Under a robot platform, a deck of 25 mm S235 plate hangs 25 mm above the floor, and at each of its four M16 anchors, which pass through 22 mm holes, something must carry the anchor's clamping force of up to 30 kN straight down to the concrete. The piece is welded to the deck's underside, has 30 mm from the anchor's axis to the nearest wall of the frame, and may press on the concrete with at most 25 MPa; the deck also has a 170 mm round opening, whose cut-out is otherwise scrap, and 4,800 pieces are needed a year.

Without support, tightening an anchor would bend the deck down across the 25 mm gap. A plain ring round the anchor carries the force in pure compression.

The gap equals the deck's own thickness, so the ring is laser-cut from the same plate and needs no machining to height. Four fit into the 170 mm disc that falls out of the deck's opening, so they take no extra material. S235 welds to the deck without precautions.

The bore is 22 mm, in line with the deck's hole. At 50 mm outside, the ring has 1,583 mm² of bearing area, so 30 kN press on the concrete with 19 MPa. It leaves 5 mm to the nearest wall of the frame. The cut edges are tumbled, and the ring is painted with the welded platform.

The part in OpenSCAD (millimetres):

```openscad
// Anchor foot.

$fn = 96;

deck_plate = 25;   // thickness
anchor_hole = 22;
anchor_foot = 50;  // at each anchor the deck stands on a ring of its own plate
eps = 0.01;

module anchor_foot_blank() {
    difference() {
        circle(d = anchor_foot);
        circle(d = anchor_hole);
    }
}

linear_extrude(height = deck_plate)
    anchor_foot_blank();
```
